A robot's track frame is a steel channel with two 3.04 mm walls, whose inner faces must stand 71.9 mm apart. At two places an M16 stud passes square through both walls and clamps the frame to the hull at 150 N m; this part keeps the walls from being crushed together there, and lines their 21.3 mm holes up while the frame is welded. The clamping faces outside must touch the walls themselves, the frame works outdoors in mud, and a year's need is 400.

At 150 N m an M16 stud pulls with roughly 150 / (0.2 × 0.016) = 47 kN, and all of it runs through this part. It is turned from S235 bar, which welds to the frame walls and is coated with them.

The body is 28.6 mm in diameter with a 17 mm bore: 414 mm² and 113 MPa. Its shoulders are 71.9 mm apart and set the gap. Against the walls they bear on a ring of 285 mm², about 165 MPa, still under yield.

A 21 mm spigot at each end enters the wall's hole and holds both halves in line for welding. It is 2.8 mm long in a 3.04 mm wall, so it stays 0.24 mm below the outer face and the clamp presses on the wall. Chamfers of 0.5 mm lead in spigots and stud.

The part in CadQuery (millimetres):

```python
"""Stud tube. Its spigots line the frame's halves up and its shoulders set their gap; a mounting stud passes through it."""

import cadquery as cq

FRAME_T = 3.04
BREAK = 0.5
CLEAR = {3: 3.4, 4: 4.5, 5: 5.5, 6: 6.6, 8: 9, 10: 11, 16: 17}
FRAME_W = 78
WALL_Y = FRAME_W / 2 - FRAME_T
STUD_TUBE_D, STUD_SPIGOT_D, STUD_SPIGOT_L = 28.575, 21, 2.8


end = WALL_Y + STUD_SPIGOT_L
result = (
    cq.Workplane("XY")
    .cylinder(2 * end, STUD_SPIGOT_D / 2)
    .union(cq.Workplane("XY").cylinder(2 * WALL_Y, STUD_TUBE_D / 2))
    .faces(">Z")
    .workplane()
    .hole(CLEAR[16])
    .faces("<Z or >Z")
    .edges()
    .chamfer(BREAK)
)
```
